- Carries one front corner of a spraying quadcopter, from skid to body, leaning 22.5° from upright. Distances run along the leg from the skid's axis.
- All fittings have 18.1 mm bores. The lower one stops the leg at 15 mm, the upper one at 468.6 mm and grips its last 30 mm.
- M3 bolts pass through fore and aft at 111.5 mm (cross brace), 317.1 mm (tank bracket) and 457.6 mm (upper fitting).
- A landing pushes up on the leg's foot with up to 165 N. In flight the tank pulls down at its bracket with up to 130 N.
- Stones, mud, fertiliser and daily washing.
- 6,000 a year, each to be changed in a field workshop.

The worst place is where the leg enters the upper fitting. There the landing force has a lever of 438.6 x sin 22.5° = 168 mm, which gives 28 N·m.

A straight tube is enough: 6061-T6, 18 mm outside with a 1.5 mm wall. It is stressed to 93 MPa, against a yield near 275 MPa, so it still holds when one skid lands first and the load doubles. It weighs about 95 g. The same tube in steel would weigh nearly three times as much.

It is sawn to 453.6 mm to fill the space between the two stops. Three 3.4 mm holes for the M3 bolts are drilled straight through. They run fore and aft while the leg bends sideways, so they lie where the bending stress is least. They also set the height and turn of the fittings bolted there, and a workshop needs no measuring to fit a new leg. The tube is anodised against fertiliser.

The model, in FreeCAD:

```python
"""Front leg, along z from its lower end, which lies 15 mm up the leg from the skid's axis."""

import math
import FreeCAD as App
import Part
from FreeCAD import Vector


def cos(angle):
    return math.cos(math.radians(angle))


CLEAR = {3: 3.4, 4: 4.5, 5: 5.5, 6: 6.6}  # clearance holes
ARM_Z = 486
PLATE_GAP = 50
BASE_T = 3
FLOOR_Z = ARM_Z - PLATE_GAP / 2
BASE_Z = FLOOR_Z - BASE_T
GEAR_D = 18
GEAR_WALL = 1.5
FOAM_D = 28
SKID_Z = FOAM_D / 2
SPLAY = 22.5
BRACE_Z = 117
COLLAR_Z = 307
LEG_RUN, BRACE_AT, COLLAR_AT = ((z - SKID_Z) / cos(SPLAY) for z in (BASE_Z, BRACE_Z, COLLAR_Z))
PAD_FACE = 12.6
TEE_STOP = 15
SEAT_STOP = 12
SEAT_LOCATE = 23
LEG_L = LEG_RUN - SEAT_STOP - TEE_STOP
REAR_LEG_HOLES = [run - TEE_STOP for run in (COLLAR_AT, LEG_RUN - SEAT_LOCATE)]
FRONT_LEG_HOLES = [BRACE_AT - TEE_STOP, *REAR_LEG_HOLES]


def disc(d, bore, thickness):
    return Part.makeCylinder(d / 2, thickness).cut(Part.makeCylinder(bore / 2, thickness))


def cross_hole(z=0):
    return Part.makeCylinder(CLEAR[3] / 2, 2 * PAD_FACE, Vector(0, -PAD_FACE, z), Vector(0, 1, 0))


length = LEG_L
holes = FRONT_LEG_HOLES

part = disc(GEAR_D, GEAR_D - 2 * GEAR_WALL, length)
part = part.cut([cross_hole(z) for z in holes])

result = part
Part.show(result)
```
